- Returns eight keys of a standing toy and closes their contacts.
- Datum: x from the middle, z from the floor, heights from the board's face (mm).
- Keys: x −29, 0, 29 at z 138.3 and at 117.2; also −31, 173.5 and 36, 160.3.
- Each key has a post 3 across, 4.5 above the board at rest, and travels 1.5. Two feet, under the key's top and bottom edges, must reach the bare board.
- The toy tips at about 0.9 N on the highest key, so a key must yield below that.
- Contacts: bought carbon pills, 3.5 × 0.5, closing bare pads under each post.
- Board: 1.6 thick, with 2.0 holes at −37, 127.7; 37, 127.7; −23.6, 166; 27.5, 160.
- Screw bosses 5.4 across stand on the board's face at −14.5, 145.9 and 14.5, 145.9.
- Lamps stand 4.8 left of and below the three lower keys and the one at −31.
- 100,000 a year, fitted by hand.

One sheet replaces eight springs and eight switches. Silicone of 50 Shore A is pressed and cured onto the carbon pills, so they need no glue.

Each dome rises from a sheet 1 mm thick on a sloping web of 0.35. That web sets the snap, meant to be 0.6 N; it needs testing, as the margin to tipping is small. The dome is 4.8 high, so the post squeezes it 0.3 at rest and takes up the slack.

The pill hangs 1.4 above its pad. After the 0.3 at rest it closes 1.1 into the stroke, and the last 0.4 presses it home even if the key tilts.

Air must leave as a dome collapses, so a groove 0.3 deep runs from each one to the edge. Openings let the keys' feet and the lamps through. Four barbed pegs, 2.7 across at the barb, are pulled through the board's holes. A peg that ends in its taper, 1.2 across at the tip, can't be: it jams with its tip 1.2 into the hole, 0.4 short of the board's back, so there is nothing to grip. Each peg therefore has a tail 1.8 across and 10 long. When the taper meets the hole, 8.9 of the tail stands out behind the board; it is snipped off once the barb is through.

CAD program (build123d, mm):

```python
"""Key mat. Silicone domes on one sheet. Each is moulded onto a carbon pill, which meets its pad before the end of the stroke.
The origin lies on the board's face, in the middle and 145 above the floor; y points up and z away from the board."""

import math
from build123d import *

BOSS = 5.4
KEY_PITCH, OVAL_Z, SHAPE_Z = 29, 138.3, 117.2
LOW_SEAT, HIGH_SEAT = -26.5, -20
KEYS = {
    "Letters key": (-KEY_PITCH, OVAL_Z, LOW_SEAT, 2.2, 90),
    "Numbers key": (0, OVAL_Z, LOW_SEAT, 2.2, 90),
    "Music key": (KEY_PITCH, OVAL_Z, LOW_SEAT, 2.2, 90),
    "Triangle key": (-KEY_PITCH, SHAPE_Z, LOW_SEAT, 2.2, 90),
    "Square key": (0, SHAPE_Z, LOW_SEAT, 2.2, 90),
    "Circle key": (KEY_PITCH, SHAPE_Z, LOW_SEAT, 2.2, 60),
    "Round key": (-31, 173.5, HIGH_SEAT, 3, 26),
    "Quiz key": (36, 160.3, HIGH_SEAT, 2.2, 60),
}
OVAL, SQUARE, ROUND_KEYS = (21.6, 14.6), 16.8, {"Circle key": 17.4, "Round key": 15.8, "Quiz key": 13.4}
TRIANGLE = [(-11.5, -9), (11.5, -9), (0, 9.5)]
KEY_TRAVEL = 1.5
KEY_FOOT = (3.2, 1.8)
BOARD_T = 1.6
MAIN_SCREWS = [(-14, 107), (14, 107), (-44, 117), (44, 117), (-14.5, 145.9), (14.5, 145.9), (41, 151), (28, 173), (-40, 164.5), (-22, 191)]  # every key stands between screws: 90 N on one bends the board 0.25
MAT_OUTLINE = [(-39.5, 111.8), (39.5, 111.8), (39.5, 143.6), (32.5, 150), (32.5, 155.2), (41.3, 155.2), (41.3, 165.4), (24, 165.4), (24, 143.6), (-20.6, 143.6), (-20.6, 178.8), (-36.3, 178.8), (-36.3, 168.2), (-27, 168.2), (-27, 161), (-23.2, 160.3), (-23.2, 150.7), (-39.5, 150.7)]
DOME_BASE, DOME_FOOT, DOME_TOP, DOME_RISE, DOME_WEB = 4.9, 4.4, 2.3, 2.1, 0.35  # 50 Shore A; a dome snaps at 0.6 N, and the standing robot bears 0.9 N on its highest key
DOME_H, DOME_PRELOAD, DOME_OVERTRAVEL, MAT_T, MAT_Z = 4.8, 0.3, 0.4, 1, 145
PILL_D, PILL_T, PILL_GAP = 3.5, 0.5, KEY_TRAVEL + DOME_PRELOAD - DOME_OVERTRAVEL
MAT_PEGS, MAT_PEG, MAT_PEG_L, MAT_BARB = [(-37, 127.7), (37, 127.7), (-23.6, 166), (27.5, 160)], 2, 4.4, 0.35
MAT_TAIL = (1.8, 10)  # width and length of the tail beyond each peg
KEY_LAMPS = [(KEYS[name][0] - 4.8, KEYS[name][1] - 4.8) for name in ("Triangle key", "Square key", "Circle key", "Round key")]


def key_outline(name):
    with BuildSketch() as outline:
        if name == "Triangle key":
            Polygon(*TRIANGLE, align=None)
            fillet(outline.vertices(), 2.3)
        elif name == "Square key":
            RectangleRounded(SQUARE, SQUARE, 2.3)
        elif KEYS[name][1] == OVAL_Z:
            SlotOverall(*OVAL)
        else:
            Circle(ROUND_KEYS[name] / 2)
    return outline.sketch


def key_feet(name):
    """Under the top and the bottom of its rim, from the key's middle."""
    box, (x, _, seat, *_) = key_outline(name).bounding_box(), KEYS[name]
    inward = 0 if seat == LOW_SEAT else -math.copysign(0.7, x)
    return [(inward, box.min.Y + 0.1), (inward, box.max.Y - 0.1)]


domes, slope = [key[:2] for key in KEYS.values()], math.atan2(DOME_RISE, DOME_FOOT - DOME_TOP)
knee, foot = MAT_T + DOME_RISE - DOME_WEB / math.cos(slope), DOME_FOOT - DOME_WEB / math.sin(slope)
with BuildPart() as peg:  # pulled through the board by its tail, which is then snipped off
    with BuildSketch(Plane.XZ):
        neck, catch = MAT_PEG / 2 - 0.03, -BOARD_T - 0.05
        Polygon((0, -MAT_PEG_L - MAT_TAIL[1]), (MAT_TAIL[0] / 2, -MAT_PEG_L - MAT_TAIL[1]), (MAT_TAIL[0] / 2, -MAT_PEG_L), (MAT_PEG / 2 + MAT_BARB, catch - 0.5), (MAT_PEG / 2 + MAT_BARB, catch), (neck, catch), (neck, 0.5), (0, 0.5), align=None)
    revolve(axis=Axis.Z)
with BuildPart() as dome:
    with BuildSketch(Plane.XZ):
        Polygon((0, PILL_GAP + PILL_T), (PILL_D / 2, PILL_GAP + PILL_T), (PILL_D / 2 + 0.1, knee), (DOME_TOP, knee), (foot, MAT_T), (foot + 0.1, 0), (DOME_BASE, 0), (DOME_BASE, MAT_T),
                (DOME_FOOT, MAT_T), (DOME_TOP, MAT_T + DOME_RISE), (DOME_TOP - 0.1, DOME_H), (0, DOME_H), align=None)
    revolve(axis=Axis.Z)
with BuildPart() as mat:
    with BuildSketch(Plane(Pos(0, -MAT_Z))) as sheet:
        Polygon(*MAT_OUTLINE, align=None)
        fillet(sheet.vertices(), 1)
        with Locations(*domes):
            Circle(DOME_BASE - 0.3, mode=Mode.SUBTRACT)
        with Locations(*MAIN_SCREWS):
            Circle(BOSS / 2 + 1.4, mode=Mode.SUBTRACT)
        with Locations(*[(KEYS[name][0] + x, KEYS[name][1] + y + math.copysign(1.4, y)) for name in KEYS for x, y in key_feet(name)]):
            RectangleRounded(KEY_FOOT[0] + 1, 5.4, 0.8, mode=Mode.SUBTRACT)
        with Locations(*KEY_LAMPS):
            Circle(1.7, mode=Mode.SUBTRACT)
    extrude(amount=MAT_T)
    with Locations((0, -MAT_Z)):
        with Locations(*domes):
            add(dome.part)
            Box(3 * KEY_PITCH, 1.2, 0.6, align=(Align.MIN, Align.CENTER, Align.CENTER), mode=Mode.SUBTRACT)  # lets the air out to the edge
        with Locations(*MAT_PEGS):
            add(peg.part)

result = mat.part
```
